This piece turns on a robot's base and carries its shoulder. Datum: vertical axis J1, z from the base's mounting face, in mm.

- Reducer below, z 263: Ø206 pilot, 18 M8 on Ø226.
- Inside: Ø178 gear at z 310–328; Ø100 bearing from z 329; Ø80 seal from z 341; Ø70 cable collar from z 353.
- J1 motor: face z 385, axis (30, −108), Ø110 pilot, four M8 on Ø145; Ø54 pinion.
- Shoulder axis: x −168, z 504, along y. Same motor pattern at y −12; reducer at y 62, Ø186 pilot, 16 M8 on Ø206.
- Ø25 stop pins: one from below at (−176, 0), 30 deep, 12.5 kN; two from y 62, 138 off the shoulder axis at 8° and 252° from +x toward +z, 55 deep, 21.4 kN.
- Shoulder's shaft seal: Ø62, 7 deep from y 13.
- Three M12 × 1.5 grease plugs: (30, −152, 317), (0, 135, 307) and (−290, 30, 504).
- Gauge pins: Ø5 in the lower rim, z 271.5, at 140° from +x toward +y; Ø10 from y 62, 146 above the shoulder axis.

Shoulder torque peaks at 2,950 N m. Four M12 eyes must lift 235 kg. IP54, 300 a year, no dies.

Gear chamber, motor seat and shoulder belong in one piece, because their axes must stay true to each other. That calls for a sand casting, milled from four sides and drilled from two more. I choose ductile iron, since the stop pins load its brackets in shock.

It parts on y = 0 and needs two cores. One forms the gear chamber, 122 mm in radius inside a 135 mm drum, with the pinion's well. Its print must also fill the space between the J1 motor's pad and the hub: the pad's back stands at y −41, and would lock in its half of the mould. The other forms the bore on the shoulder axis.

A column with ribs rises from the drum to the shoulder disc. There an 18 mm web separates motor and reducer and holds a shaft seal.

The shoulder pins stand in ears that widen from 40 mm at the tip to 90 mm at the root, so their push spreads into the disc. The lower pin has a bracket of its own, 48 mm wide. Four flat pads at y ±138 are tapped M12, 24 mm deep, for the lifting eyes.

CAD program (CadQuery, mm):

```python
"""Turret."""

import math
import cadquery as cq

J2_X, J2_Z = -168, 504  # shoulder, from the J1 axis on the base's face
STOCK, DRAFT = 4, 1.5  # machining stock and draft of the castings
LEAD_IN = 0.8
FLOAT = 0.5
PITCH = {3: 0.5, 4: 0.7, 5: 0.8, 6: 1, 8: 1.25, 10: 1.5, 12: 1.75, 16: 2}
FINE = 1.5  # pitch of grease plugs and plug couplings
GREASE_WAY, MASTER_D, MASTER_L = 6, 5, 8  # a drilled grease passage; a mastering hole, one on each side of a joint for a two-pin gauge
DRILL_POINT, REAM_SPARE = 140, 0.5
LARGE_FRAME, LARGE_PILOT, LARGE_PILOT_H, LARGE_PCD = 130, 110, 6, 145  # servo
J2_UNIT_PCD, J2_UNIT_N, J2_UNIT_SCREW, J2_UNIT_SPIGOT, J2_UNIT_SPIGOT_H = 206, 16, 8, 186, 11  # compact size 125
BUMPER_SHANK = 25
BUMPER_IN = 30
SHOULDER_PIN_SEAT = 55  # length of the stop pin in its seat
EYE_THREAD = 12
J1_MASTER = 140
CASE_PCD = 226
CASE_N = 18
CASE_SPIGOT = 206
CASE_SPIGOT_H = 10
TURRET_Z, RING_R, RING_Z, DRUM_R, DRUM_Z = 263, 141, 280, 135, 344
LUG_R, LUG_W, LUG_H, LUG_TIP, J1_BUMPER_R, BRACKET_R, BRACKET_W = 155, 28, 30, 12, 176, 194, 48
LIFT_PAD, LIFT_X, LIFT_Y, LIFT_THREAD = 32, 82, 138, 24  # four seats for M12 eye bolts, DIN 580 or swivelling
CHAMBER_R, CHAMBER_Z = 122, (290, 332)  # gear chamber
MODULE = 2
PINION_N = 25
GEAR_N = 87
GEAR_BORE = 66
J1_BEARING, J1_BEARING_Z, J1_SEAL, J1_SEAL_Z, HUB_R, HUB_Z = (80, 100, 10), 329, (60, 80, 8), 341, 60, 365
GRIP_IN = 12
GRIP_SPIGOT = 70
GRIP_BODY = 74
MOTOR_ANGLE, PAD_W, PAD_Z, BOSS_R, BOSS_Z, PLUG_Z = -74.5, 138, (362, 385), 41, 292, 317
GEAR_CENTRES = MODULE * (PINION_N + GEAR_N) / 2
MOTOR_X, MOTOR_Y = GEAR_CENTRES * math.cos(math.radians(MOTOR_ANGLE)), GEAR_CENTRES * math.sin(math.radians(MOTOR_ANGLE))
SHOULDER_R, SHOULDER_RIM_Y, J2_MOTOR_Y, WEB_Y, J2_SEAT_Y = 122, -22, -12, (-4, 14), 62
J2_SEAL, J2_STOP_R, J2_BUMPER_R, J2_BUMPERS, FIN_H = (40, 62, 7), 146, 138, (8, 252), 46
EAR_R, EAR_ROOT, EAR_TIP = 163, 45, 20  # reach and half widths of the stop pins' ears
J2_INLET, J2_MASTER_D = (180, 30), 10  # angle and y of the grease inlet in the shoulder's rim
COLUMN = [(-262, 440), (-226, 374, 30), (-131, 335), (-131, 320), (-49, 320), (-49, 500), (-168, 520)]
COLUMN_POCKET = [(-170, 372, 4), (-118, 352, 8), (-64, 352, 8), (-64, 418, 4), (-110, 382, 60)]


def top(z, x=0, y=0):
    return cq.Plane((x, y, z), (1, 0, 0), (0, 0, 1))


def under(z, x=0, y=0):
    return cq.Plane((x, y, z), (1, 0, 0), (0, 0, -1))


def near(y, x=0, z=0):
    return cq.Plane((x, y, z), (1, 0, 0), (0, -1, 0))


def far(y, x=0, z=0):
    return cq.Plane((x, y, z), (1, 0, 0), (0, 1, 0))


def polar(r, angle):
    return r * math.cos(math.radians(angle)), r * math.sin(math.radians(angle))


def radial(r, angle, z):
    return cq.Plane((*polar(r, angle), z), (0, 0, 1), (*polar(1, angle), 0))


def spoke(r, angle, y, x=0, z=0):
    """As radial, but about an axis along y; the angle runs from +x toward +z."""
    u, v = polar(1, angle)
    return cq.Plane((x + r * u, y, z + r * v), (0, 1, 0), (u, 0, v))


def ring(pcd, count, start=0):
    return [polar(pcd / 2, start + 360 * k / count) for k in range(count)]


def rounded(size, radius, u=0, v=0):
    return [(u + a * size[0] / 2, v + b * size[1] / 2, radius) for a, b in ((-1, -1), (1, -1), (1, 1), (-1, 1))]


def corners(points, inset=0):
    """Start, middle and end of each corner (u, v, r) of an outline: r rounds it; inset moves all sides inward."""
    out = []
    following = points[1:] + points[:1]
    winding = sum(a[0] * b[1] - a[1] * b[0] for a, b in zip(points, following))
    for before, point, after in zip(points[-1:] + points[:-1], points, following):
        p, r = cq.Vector(*point[:2]), point[2] if len(point) > 2 else 0
        u, v = (cq.Vector(*before[:2]) - p).normalized(), (cq.Vector(*after[:2]) - p).normalized()
        half, bisector = u.getAngle(v) / 2, (u + v).normalized()
        inward = math.copysign(inset, v.cross(u).z * winding)  # negative at a reentrant corner
        p = p + bisector * (inward / math.sin(half))
        if r:
            r -= inward
        back = r / math.tan(half)
        out.append((p + u * back, p + bisector * (r / math.sin(half) - r) if r else None, p + v * back))
    return out


def outline(points, plane, inset=0):
    """A closed wire on the plane through these corners."""
    bends = corners(points, inset)
    sketch = cq.Workplane(plane).moveTo(bends[-1][2].x, bends[-1][2].y)
    for start, middle, end in bends:
        sketch = sketch.lineTo(start.x, start.y)
        if middle is not None:
            sketch = sketch.threePointArc(middle, end)
    return sketch.close()


def disc(d, plane, height):
    return cq.Workplane(plane).circle(d / 2).extrude(height)


def turned(profile, plane=top(0)):
    """Revolves the half section (r, z) about the plane's normal."""
    section = cq.Plane(plane.origin, plane.xDir, -plane.yDir)
    return outline(profile, section).revolve(360, (0, 0, 0), (0, 1, 0))


def lofted(*outlines):
    return cq.Workplane(obj=cq.Solid.makeLoft([o.val() for o in outlines]))


def drafted(points, plane, above, below=0, draft=DRAFT):
    """A prism that tapers away from the parting plane, on which the outline lies."""

    def side(height):
        end = cq.Plane(plane.origin + plane.zDir * height, plane.xDir, plane.zDir)
        return lofted(outline(points, plane), outline(points, end, abs(height) * math.tan(math.radians(draft))))

    return side(above).union(side(-below)) if below else side(above)


MIDDLE = [(0, 0)]


def hole_tools(plane, spots, side):
    """The metal that holes of this half section take out."""
    tool = turned(side).solids().val()
    return [tool.moved(cq.Location(plane) * cq.Location((u, v, 0))) for u, v in spots]


def drill_point(r):
    return r / math.tan(math.radians(DRILL_POINT / 2))


def drilled(plane, spots, d, depth):
    r = d / 2
    return hole_tools(plane, spots, [(0, 0), (r, 0), (r, -depth), (0, -depth - drill_point(r))])


def reamed(plane, spots, d, depth):
    r, end = d / 2, -depth - REAM_SPARE
    return hole_tools(plane, spots, [(0, 2), (r, 2), (r, -depth), (r - 0.1, -depth), (r - 0.1, end), (0, end - drill_point(r))])


def tapped(plane, spots, d, depth, pitch=0):
    pitch = pitch or PITCH[d]
    r, core, pilot = d / 2, (d - pitch) / 2, depth + 3 * pitch
    return hole_tools(plane, spots, [(0, 2), (r, 2), (r, -depth), (core, -depth), (core, -pilot), (0, -pilot - drill_point(core))])


def seat(plane, d, depth):
    r = d / 2
    return hole_tools(plane, MIDDLE, [(0, 0), (r + LEAD_IN, 0), (r, -LEAD_IN), (r, -depth), (0, -depth)])


def recess(plane, d, depth):
    return hole_tools(plane, MIDDLE, [(0, 0), (d / 2, 0), (d / 2, -depth), (0, -depth)])


def sink(plane, spots, d, depth):
    return hole_tools(plane, spots, [(0, depth), (d / 2, depth), (d / 2, 0), (0, 0)])


def grease_port(plane, depth=0):
    """A plug's thread, and the passage that goes on from it to that depth."""
    thread = tapped(plane, MIDDLE, 12, 16, FINE)
    return thread + drilled(plane, MIDDLE, GREASE_WAY, depth) if depth else thread


def bumper_seats(plane, spots, shank):
    return reamed(plane, spots, BUMPER_SHANK, shank + 1)


LARGE_SPOTS = ring(LARGE_PCD, 4, 45)
J2_BUMPER_SPOTS = [polar(J2_BUMPER_R, -a) for a in J2_BUMPERS]
J1_PLUGS = [near(MOTOR_Y - BOSS_R - 3, MOTOR_X, PLUG_Z), radial(DRUM_R, 90, PLUG_Z - 10)]
J2_PLUG, SHOULDER_FACE_R = spoke(SHOULDER_R, *J2_INLET, J2_X, J2_Z), SHOULDER_R + FIN_H
LIFT_Z, LIFT_SPOTS = TURRET_Z + LIFT_PAD / 2, ring(2 * LIFT_X, 2)
LIFT_HOLES = [holes for plane in (near(-LIFT_Y, 0, LIFT_Z), far(LIFT_Y, 0, LIFT_Z))
              for holes in (sink(plane, LIFT_SPOTS, 1.5 * LIFT_PAD, STOCK), tapped(plane, LIFT_SPOTS, EYE_THREAD, LIFT_THREAD))]
TURRET_HOLES = [
    seat(under(TURRET_Z), CASE_SPIGOT, CASE_SPIGOT_H + 1),
    sink(under(J1_BEARING_Z), MIDDLE, J1_BEARING[1] + 16, STOCK + 1),
    seat(under(J1_BEARING_Z), J1_BEARING[1], J1_BEARING[2] + FLOAT),
    recess(under(J1_BEARING_Z + J1_BEARING[2]), J1_BEARING[1] - 6, J1_SEAL_Z - J1_BEARING_Z - J1_BEARING[2]),
    seat(under(J1_SEAL_Z), J1_SEAL[1], J1_SEAL[2]),
    recess(under(J1_SEAL_Z + J1_SEAL[2]), GRIP_SPIGOT, HUB_Z + STOCK - J1_SEAL_Z - J1_SEAL[2]),
    sink(top(HUB_Z), MIDDLE, GRIP_BODY + 4, STOCK),
    seat(top(HUB_Z), GRIP_SPIGOT, GRIP_IN),
    tapped(under(TURRET_Z), ring(CASE_PCD, CASE_N, 10), 8, 19),
    bumper_seats(under(TURRET_Z), [(-J1_BUMPER_R, 0)], BUMPER_IN + 2),
    seat(top(PAD_Z[1], MOTOR_X, MOTOR_Y), LARGE_PILOT, LARGE_PILOT_H + 1),
    tapped(top(PAD_Z[1], MOTOR_X, MOTOR_Y), LARGE_SPOTS, 8, 14),
    seat(near(J2_MOTOR_Y, J2_X, J2_Z), LARGE_PILOT, LARGE_PILOT_H + 1),
    tapped(near(J2_MOTOR_Y, J2_X, J2_Z), LARGE_SPOTS, 8, 14),
    seat(far(J2_SEAT_Y, J2_X, J2_Z), J2_UNIT_SPIGOT, J2_UNIT_SPIGOT_H + 1),
    sink(far(WEB_Y[1] - 1, J2_X, J2_Z), MIDDLE, J2_SEAL[1] + 10, 2),
    seat(far(WEB_Y[1] - 1, J2_X, J2_Z), J2_SEAL[1], J2_SEAL[2]),
    tapped(far(J2_SEAT_Y, J2_X, J2_Z), ring(J2_UNIT_PCD, J2_UNIT_N), J2_UNIT_SCREW, 16),
    bumper_seats(far(J2_SEAT_Y, J2_X, J2_Z), J2_BUMPER_SPOTS, SHOULDER_PIN_SEAT),
    reamed(far(J2_SEAT_Y, J2_X, J2_Z + J2_STOP_R), MIDDLE, J2_MASTER_D, 12),  # in the fin; at J2's zero, with the arm upright, a pin slides into it from the stop block on the arm
    *[grease_port(plane) for plane in J1_PLUGS],
    grease_port(J2_PLUG, SHOULDER_R - J2_UNIT_SPIGOT / 2 + 10),
    reamed(radial(RING_R, J1_MASTER, (TURRET_Z + RING_Z) / 2), MIDDLE, MASTER_D, MASTER_L),
]


def turret_body():
    """The turret as it leaves the sand; it parts on y = 0."""
    parting, low, shoulder = near(0), TURRET_Z - STOCK, far(0, J2_X, J2_Z)
    body = turned([(0, low + 1), (RING_R, low + 1), (RING_R, RING_Z, 3), (DRUM_R, RING_Z + 2, 2), (DRUM_R, DRUM_Z, 9), (HUB_R + 2, DRUM_Z + 4, 5), (HUB_R, HUB_Z + 1.5, 3), (0, HUB_Z + STOCK)])
    for x, _ in LIFT_SPOTS:  # pads for lifting tackle
        body = body.union(drafted(rounded((LIFT_PAD + 5, LIFT_PAD + 8), 5, x, LIFT_Z - 1.5), parting, LIFT_Y + 3, LIFT_Y + 3, draft=1))
    wedge = [(DRUM_R - 6, low), (LUG_R, low), (LUG_R, TURRET_Z + LUG_TIP, 4), (DRUM_R - 6, TURRET_Z + LUG_H)]
    body = body.union(drafted(wedge, parting, LUG_W / 2, LUG_W / 2))
    bracket_top = TURRET_Z + BUMPER_IN + 1
    bracket = [(-BRACKET_R, low), (-DRUM_R + 6, low), (-DRUM_R + 6, bracket_top + 8), (-J1_BUMPER_R + 18, bracket_top, 20), (-BRACKET_R, bracket_top, 6)]
    body = body.union(drafted(bracket, parting, BRACKET_W / 2, BRACKET_W / 2))
    # J1 motor pad, on its plinth and the pinion's boss
    pad_back = MOTOR_Y + PAD_W / 2 - 2
    body = body.union(drafted(rounded((PAD_W + 4, PAD_Z[1] - PAD_Z[0] + 8), 4, MOTOR_X, (PAD_Z[0] + PAD_Z[1]) / 2 + 2), near(pad_back), PAD_W - 2, draft=1))
    plinth = [(MOTOR_X - 62, pad_back - 3), (MOTOR_X - 59, MOTOR_Y - 14, 14), (MOTOR_X + 10, MOTOR_Y - 14, 14), (MOTOR_X + 60, MOTOR_Y + 18, 14), (MOTOR_X + 62, pad_back - 3)]
    body = body.union(outline(plinth, top(DRUM_Z - 8)).extrude(PAD_Z[0] - DRUM_Z + 12))
    body = body.union(turned([(0, BOSS_Z - 2), (BOSS_R, BOSS_Z, 8), (BOSS_R, PAD_Z[0] + 5), (0, PAD_Z[0] + 5)], top(0, MOTOR_X, MOTOR_Y)))
    body = body.union(turned([(0, -14), (17, -14), (15, 0, 1.5), (0, 0)], J1_PLUGS[0]))
    # shoulder: disc with a dished near side, column, ribs, stop ears and the fin that marks J2's zero
    r = SHOULDER_R
    body = body.union(turned([(0, WEB_Y[0]), (r - 20, WEB_Y[0], 5), (r - 16, SHOULDER_RIM_Y, 5), (r - 0.5, SHOULDER_RIM_Y, 8), (r + 0.5, 0), (r - 1, J2_SEAT_Y + STOCK), (0, J2_SEAT_Y + STOCK)], shoulder))
    body = body.union(drafted(rounded((LARGE_FRAME + 8, LARGE_FRAME + 8), 18, J2_X, J2_Z), parting, STOCK - J2_MOTOR_Y, draft=3))
    body = body.union(drafted(COLUMN, parting, 3, J2_SEAT_Y - 6))
    for x, height in ((COLUMN[4][0] - 10, 118), (COLUMN[3][0] + 13, 52)):
        body = body.union(lofted(
            outline(rounded((18, height), 5, x, DRUM_Z - 8 + height / 2), near(-1)),
            outline(rounded((14, height * 0.45), 5, x, DRUM_Z - 8 + height * 0.225), near(-24)),
            outline(rounded((11, 12), 5, x, DRUM_Z - 1), near(-58)),
        ))
    for angle in J2_BUMPERS:
        u, v = polar(1, angle)
        ear = cq.Plane(shoulder.origin, (u, 0, v), (0, -1, 0))
        body = body.union(drafted([(r - 14, -EAR_ROOT), (EAR_R, -EAR_TIP, 18), (EAR_R, EAR_TIP, 18), (r - 14, EAR_ROOT)], ear, 3, J2_SEAT_Y + STOCK))
    fin = [(J2_X - 19, J2_Z + r - 8), (J2_X + 19, J2_Z + r - 8), (J2_X + 6, J2_Z + r + FIN_H, 4), (J2_X - 6, J2_Z + r + FIN_H, 4)]
    body = body.union(drafted(fin, parting, 4, J2_SEAT_Y + STOCK))
    pocket_mouth = [(-100 + 1.05 * (x + 100), 370 + 1.05 * (z - 370), 1.05 * radius) for x, z, radius in COLUMN_POCKET]
    body = body.cut(lofted(outline(COLUMN_POCKET, near(WEB_Y[1])), outline(pocket_mouth, near(J2_SEAT_Y - 5))))
    return body.cut(turned([(0, WEB_Y[1]), (J2_UNIT_SPIGOT / 2 - 7, WEB_Y[1], 10), (J2_UNIT_SPIGOT / 2 - STOCK, J2_SEAT_Y + STOCK), (0, J2_SEAT_Y + STOCK)], shoulder))


def turret_rooms():
    """The turret's cores: the gear chamber with the pinion's well, and the bore on the J2 axis."""
    mouth, boss = CASE_SPIGOT / 2 - STOCK, J1_BEARING[1] / 2 + 6
    chamber = turned([(0, TURRET_Z - 2 * STOCK), (mouth, TURRET_Z - 2 * STOCK), (mouth, CHAMBER_Z[0], 3), (CHAMBER_R, CHAMBER_Z[0], 8), (CHAMBER_R, CHAMBER_Z[1], 8), (boss + 6, CHAMBER_Z[1] + 3),
                      (boss, J1_BEARING_Z - 3), (GEAR_BORE / 2, J1_BEARING_Z - 3), (GEAR_BORE / 2, HUB_Z + 2 * STOCK), (0, HUB_Z + 2 * STOCK)])
    well = turned([(0, BOSS_Z + 8), (BOSS_R - 9, BOSS_Z + 8, 4), (BOSS_R - 9, PAD_Z[1] + 2 * STOCK), (0, PAD_Z[1] + 2 * STOCK)], top(0, MOTOR_X, MOTOR_Y))
    bore = disc(J2_SEAL[1] - 12, far(J2_MOTOR_Y - 2 * STOCK, J2_X, J2_Z), WEB_Y[1] - J2_MOTOR_Y + 3 * STOCK)
    return chamber.union(well), bore


chamber, bore = turret_rooms()
turret = (
    turret_body()
    .cut(chamber)
    .cut(bore)
    .cut(disc(2 * BRACKET_R + 20, under(TURRET_Z), 2 * STOCK))
    .cut(disc(2 * SHOULDER_FACE_R, far(J2_SEAT_Y, J2_X, J2_Z), 2 * STOCK))
    .cut(cq.Workplane(top(PAD_Z[1], MOTOR_X, MOTOR_Y)).rect(PAD_W + 6, PAD_W + 2).extrude(2 * STOCK))
    .cut(disc(LARGE_FRAME + 58, near(J2_MOTOR_Y, J2_X, J2_Z), 2 * STOCK))
    .cut(cq.Workplane().newObject([tool for holes in TURRET_HOLES + LIFT_HOLES for tool in holes]))
)

result = turret
```
